Two battery packs, each 72 mm wide, 58 mm high and 1.5 kg, are changed through the back of a drone's battery box, and this wall must let them through by hand yet stop them from sliding out in flight, when they push rearward with up to 1 g. It stands between a floor and a frame plate 90 mm apart; both have slots 24.2 x 2.2 mm, centred 55 mm to either side of the middle. The packs lie side by side on a 2 mm mat, 144 mm wide in all, the box is 168 mm wide, and 300 are needed a year. A strap runs lengthwise over each pack, out through this wall and back under the floor, and holds the pack down on the mat.

A door would need a hinge and a catch. A sill does the same job with no moving piece: the packs are lifted over it, and drop behind it. It stops them only while the straps are closed: a loose pack that bounces up by 8 mm can slide out over it.

The wall is 2 mm G10, 168 x 90 mm, routed. Its window is 148 x 70 mm and starts 10 mm above the floor. A pack lying on its mat has 8 mm of sill behind it. Raised by 10 mm, it spans 12 to 70 mm in height and passes below the window's top edge at 80 mm. Sideways the pair has almost 2 mm on each side.

At 1 g both packs push on the sill with 30 N, over 144 mm. Between the tabs, 90 mm apart, that bends it with about 0.21 N m, or 32 MPa. Two tabs, 20 mm long, enter each plate, so the wall is held when the box is closed and needs no screws.

The part in CadQuery (millimetres):

```python
"""Box rear."""

import cadquery as cq

SHEET_T = 2
TAB_L = 20
TAB_ROOT_R = 1
BOX_W = 168
BOX_POST_L = 90
BOX_FRONT_TAB_AT = 55
REAR_WINDOW, SILL_H = (148, 70), 10  # the packs are lifted over the rear wall's sill, which stops them in flight


def tabbed_wall(length, height, tab_at):
    """A wall that stands on y = 0 between two plates, with two tabs into each."""
    return (
        cq.Workplane("XY", origin=(0, height / 2, 0))
        .rect(length, height)
        .extrude(SHEET_T / 2, both=True)
        .union(
            cq.Workplane("XY", origin=(0, height / 2, 0))
            .rarray(2 * tab_at, 1, 2, 1)
            .rect(TAB_L, height + 2 * SHEET_T)
            .extrude(SHEET_T / 2, both=True)
        )
        .edges("|Z")
        .filter(lambda e: abs(e.Center().x) < length / 2 - 0.1 and -0.1 < e.Center().y < height + 0.1)
        .fillet(TAB_ROOT_R)
    )


def make_box_front():
    return tabbed_wall(BOX_W, BOX_POST_L, BOX_FRONT_TAB_AT)


window = (
    cq.Workplane("XY", origin=(0, SILL_H + REAR_WINDOW[1] / 2, 0))
    .box(*REAR_WINDOW, 2 * SHEET_T)
    .edges("|Z")
    .fillet(4)
)

result = make_box_front().cut(window)
```
